Each pin joins a motor's coil wire to the host's circuit board. Distances are from the motor's axis, along the pin.

- Carrier: a plastic block from 9.6 to 13 mm, moulded round the pin, which must not pull out or turn. Neighbouring pins are 2.5 mm away.
- Coil wire: 0.067 mm, wrapped and soldered between 13 and 13.4 mm.
- Cover: pushed over the pin from outside, gripping it near 15.2 mm.
- Board: 0.8 mm thick, inner face at 16 mm, with holes for a 0.5 mm pin; soldered.
- Tip: 19 mm at most.
- Current: 0.09 A.
- Needed each year: 6,000,000.

Six million a year and a constant 0.5 mm section point to wire, cut off and formed with no chips. Brass conducts well and flattens without cracking; tin plating lets both joints solder.

The pin is 6.8 mm long, from 10.4 to 17.2 mm. That puts 2.6 mm in the carrier and leaves 0.4 mm beyond the board for the solder joint.

The inner 0.6 mm is flattened to 0.2 x 0.98 mm, then runs back to round over the next 0.6 mm. The wide tail locks in the plastic against both turning and pulling, which a plain round wire would resist by friction alone. It still leaves about 1.5 mm to the next pin's tail. A 0.15 mm chamfer at the tip leads the pin into the cover and the board.

CAD program (CadQuery, mm):

```python
"""Pin. Z = 0 is its inner end, 10.4 mm from the motor's axis; Z runs outward to the tip."""

import cadquery as cq

PIN_D = 0.5
PIN_OUT = 17.2
PIN_POINT = 0.15
PIN_IN = 10.4
TAIL_L = 0.6  # flattened, to anchor the pin in the carrier
TAIL_T, TAIL_W, TAIL_RAMP = 0.4 * PIN_D, 1.96 * PIN_D, 1.2 * PIN_D

pin = (
    cq.Workplane("XY", origin=(0, 0, TAIL_L))
    .ellipse(TAIL_T / 2, TAIL_W / 2)
    .workplane(offset=TAIL_RAMP)
    .circle(PIN_D / 2)
    .loft()
)
pin = pin.faces("<Z").wires().toPending().extrude(-TAIL_L)
pin = pin.faces(">Z").wires().toPending().extrude(PIN_OUT - PIN_IN - TAIL_L - TAIL_RAMP)
pin = pin.faces(">Z").edges().chamfer(PIN_POINT)

result = pin
```
